- The shaft between the inside knob and the cam of a lock cylinder. It must also slide in 2.2 mm to release a clutch. Datum: axis, x = 0 at the cam's middle, knob at plus x.
- Body: 13 mm bore from x = 5, with a 14.2 mm recess from x = 31.38 to the end at 35.
- Clip: 0.91 mm thick, 11.5 mm bore, between the cam's ring (x = 3.85) and the body. It stays there while the spindle slides.
- Cam: 13.1 mm bore, open toward the knob, its wall face at x = -0.1; in it two upright ribs 2.5 mm wide, 0.8 mm off centre toward plus y (z up), 9 mm apart, reaching x = 3.85.
- Clutch: 6.8 mm hub ending at x = 4.5 at rest, 6.6 with a key in. The push must return it to 4.5. A 5.3 mm spring, 15 mm long as fitted, acts between the two.
- Detent: 2.8 mm ball from below at x = 20; it must hold the upright position, pushed in or not.
- Knob: 8 mm bore, 17 mm deep from x = 35.3; M4 screw from below at x = 47.
- 1.5 N m in use, 2.5 at worst, 300 N outward pull. 100,000 a year.

Two movements, turning and a 2.2 mm push, set nearly every length here. The part is turned from C360 brass bar, and its slot, notch and flat are milled.

The 12.95 mm journal ends at x = 2.2, so the push brings it to 0, just clear of the cam's wall. The 14 mm flange starts at 33.58 and meets the recess floor after 2.2 mm. The clip's groove is 3.3 mm wide to let the shaft slide through it, and 11.3 mm in diameter so that the clip lies free.

A 7 mm pocket ends at x = 6.7. Pushed in, its floor reaches 4.5 and takes the hub back. Behind it, a 5.5 mm hole to x = 19.5 seats the spring.

The 2.7 mm cross slot keeps hold of the cam's ribs throughout. The detent's vee is 2.4 mm wide and drawn out along x, so the ball stays in it during the push.

The knob's stub is 7.96 mm, with a sunk flat 5 mm long whose shoulders back up the screw under a pull.

The part in CadQuery (millimetres):

```python
"""Spindle."""

import cadquery as cq

HALF = 35
GAP = 10
BORE_D, RECESS_DEPTH = 13, 1.5
PLUG_D = BORE_D - 0.05
FLANGE_D = 14
FACE_PROUD = 0.8
TAIL_X, TAIL_CHAMFER = 2.2, 0.2
GROOVE_W = 1.1
RELIEF_D = 12.5
END_PLAY = 0.16  # half of it is the clip's gap to the body
POCKET_D, PLUG_POCKET_X, CROSS_SLOT_W = 7, -7.5, 2.7
SPRING_HOLE_D, SPRING_HOLE_X = 5.5, 19.5
STUB_D, STUB_L, STUB_CHAMFER, FLAT_W, FLAT_DEPTH = 8, 16, 0.5, 5, 0.8
NOTCH_W, NOTCH_SPARE, DETENT_X = 2.4, 0.3, 20
FACE_X = -HALF - FACE_PROUD
SEAT_X = HALF - RECESS_DEPTH + END_PLAY / 2
BLADE_L = 30.4
RING_D = 16.3
DRIVE_OFFSET = 0.8
CLUTCH_L = 12
CLUTCH_STROKE = FACE_X + BLADE_L - PLUG_POCKET_X
CLUTCH_END_X = PLUG_POCKET_X + CLUTCH_L
PUSH, SLIDE_GROOVE_D = CLUTCH_STROKE + 0.1, 11.3  # the spindle slides through its clip
SPINDLE_POCKET_X = CLUTCH_END_X + PUSH
NOTCH_XS = (DETENT_X - NOTCH_SPARE, DETENT_X + PUSH + NOTCH_SPARE)
CLIP_T = 0.91
GROOVE_X = GAP / 2 - END_PLAY / 2 - CLIP_T
NECK_X = HALF + 0.3
STUB_PLAY = 0.04
SCREW_X = 47
FLAT_Z = FLAT_DEPTH - STUB_D / 2

PLUG_R = PLUG_D / 2
STUB_R = (STUB_D - STUB_PLAY) / 2
GROOVE_END_X = GROOVE_X + GROOVE_W + PUSH
END_X = NECK_X + STUB_L

# The turned body: clip groove, relief at the flange, flange and stub
spindle = (
    cq.Workplane("XY")
    .polyline(
        [
            (TAIL_X, 0),
            (TAIL_X, PLUG_R - TAIL_CHAMFER),
            (TAIL_X + TAIL_CHAMFER, PLUG_R),
            (GROOVE_X, PLUG_R),
            (GROOVE_X, SLIDE_GROOVE_D / 2),
            (GROOVE_END_X, SLIDE_GROOVE_D / 2),
            (GROOVE_END_X, PLUG_R),
            (SEAT_X - GROOVE_W, PLUG_R),
            (SEAT_X - GROOVE_W, RELIEF_D / 2),
            (SEAT_X, RELIEF_D / 2),
            (SEAT_X, FLANGE_D / 2),
            (NECK_X, FLANGE_D / 2),
            (NECK_X, STUB_R),
            (END_X - STUB_CHAMFER, STUB_R),
            (END_X, STUB_R - STUB_CHAMFER),
            (END_X, 0),
        ]
    )
    .close()
    .revolve(360, (0, 0, 0), (1, 0, 0))
)

# Pocket and off-centre cross slot in the tail
pocket = cq.Workplane("YZ").circle(POCKET_D / 2).extrude(SPINDLE_POCKET_X)
cross_slot = (
    cq.Workplane("YZ")
    .center(DRIVE_OFFSET, 0)
    .rect(CROSS_SLOT_W, RING_D)
    .extrude(SPINDLE_POCKET_X)
)
spring_hole = cq.Workplane("YZ").circle(SPRING_HOLE_D / 2).extrude(SPRING_HOLE_X)
spindle = spindle.cut(pocket.union(cross_slot)).cut(spring_hole)

# the set screw's flat
flat = cq.Workplane("XY", origin=(SCREW_X, 0, FLAT_Z - STUB_D)).box(
    FLAT_W, STUB_D, STUB_D, centered=(True, True, False)
)
spindle = spindle.cut(flat)

# the detent's notch, as long as the knob's push
notch_end = cq.Workplane(obj=cq.Solid.makeCone(NOTCH_W / 2, 0, NOTCH_W / 2)).rotate(
    (0, 0, 0), (0, 0, 1), 90
)
for x in NOTCH_XS:
    spindle = spindle.cut(notch_end.translate((x, 0, -PLUG_R)))
notch = (
    cq.Workplane("YZ", origin=(NOTCH_XS[0], 0, -PLUG_R))
    .polygon(4, NOTCH_W)
    .extrude(NOTCH_XS[1] - NOTCH_XS[0])
)
spindle = spindle.cut(notch)

result = spindle
```
